A hollow robot joint needs a lining that keeps its wires off a motor shaft spinning at 3,600 rpm. It turns with the joint's output, through ±175°, and also carries the magnetic ring that reads the output angle, so it must never slip or run out. Take the lower end as datum. There it is held in an aluminium output flange with a 20 mm JS7 bore, 14.5 mm long. The motor shaft, with a 22 mm bore, surrounds it from 15 to 102 mm. The encoder ring has a 20.01 mm bore, is held by retaining compound and rests, over a shim, on a seat at 103 mm. A 20 mm ball bearing, 4 mm wide, steadies the top from 114.7 mm. The wires want as much room as possible. The joint runs warm. Make 1,500 a year.

The 22 mm shaft limits the outside, and the wires want the inside. Ø21 leaves 0.5 mm of air all round, and an 18 mm bore leaves a 1.5 mm wall. Such a long thin wall comes cheapest as drawn tube, with only the ends turned.

The foot is Ø20.04 js7, pressed into the flange's 20 mm bore. Tolerances leave at least 0.019 mm of interference. Stainless 304 expands more nearly like aluminium than carbon steel does: a 60 K rise loosens the fit by 20 × 6.5e-6 × 60 = 0.008 mm, so the grip holds.

At 103 mm the tube steps down to a Ø19.99 neck. The step is the encoder ring's seat, and the neck slides in the top bearing, so heat can lengthen the tube without loading it. The neck wall is 1 mm. The tube is 118.2 mm long and ends 0.5 mm below the bearing's top. Both mouths are chamfered for the wires.

CAD program (OpenSCAD, mm):

```openscad
// Large cable tube. z runs up from the face that the output flange is screwed to; the tube's lower end, the brief's datum, is at z = 6.

$fn = 96;

CLOSE = 0.01;  // off the neck's diameter, for the tail bearing; the pair is gauged and matched to this play
TIGHT = 0.02;  // interference of a pressed seat, on the radius
BOARD_T = 1.6;

// Housing's inside and the coupling to the next link
seat_top = 82;
tube_d = 21;
tube_bore = 18;

// Size 25 strain wave gear with its crossed roller bearing
spline_z = 29;

// Motor, input shaft, brake and encoders
nose_h = 4;

// Board stack
post = 22;
tail_bearing_bore = 20;
tail_bearing_h = 4;

RIM_T = 5;
MID_POST = 7;
GROMMET_L = 3;
BOSS_GAP = 1.5;
WEB_Z = 3;
chamfer = 0.3;

// Undersides of encoder board and drive board
encoder_board_z = seat_top + RIM_T + post;
drive_board_z = encoder_board_z + BOARD_T + MID_POST;

// Top of the cable tube's tail bearing
tail_top = drive_board_z + BOARD_T + BOSS_GAP + tail_bearing_h;

// The output flange's hub holds the seal that keeps the gear's grease out of the rotor shaft's bore.
hub_top = spline_z - 1 - 3.5;

tube_neck = tail_bearing_bore - CLOSE;

// From and to of the end that is pressed into the output flange.
foot = WEB_Z + GROMMET_L;
step = hub_top - nose_h + 0.5;

// That end's diameter. Its grip clocks the output encoder's ring.
tube_seat = tail_bearing_bore + 2 * TIGHT;

shoulder = encoder_board_z;
top = tail_top - 0.5;

// One neck carries the output encoder's ring, on its shoulder, and slides in the tail bearing.
module cable_tube_section() {
    polygon([
        [tube_bore / 2, foot + chamfer],
        [tube_bore / 2 + chamfer, foot],
        [tube_seat / 2 - chamfer, foot],
        [tube_seat / 2, foot + chamfer],
        [tube_seat / 2, step],
        [tube_d / 2, step],
        [tube_d / 2, shoulder],
        [tube_neck / 2, shoulder],
        [tube_neck / 2, top - chamfer],
        [tube_neck / 2 - chamfer, top],
        [tube_bore / 2 + chamfer, top],
        [tube_bore / 2, top - chamfer]
    ]);
}

module large_cable_tube() {
    rotate_extrude() cable_tube_section();
}

large_cable_tube();
```
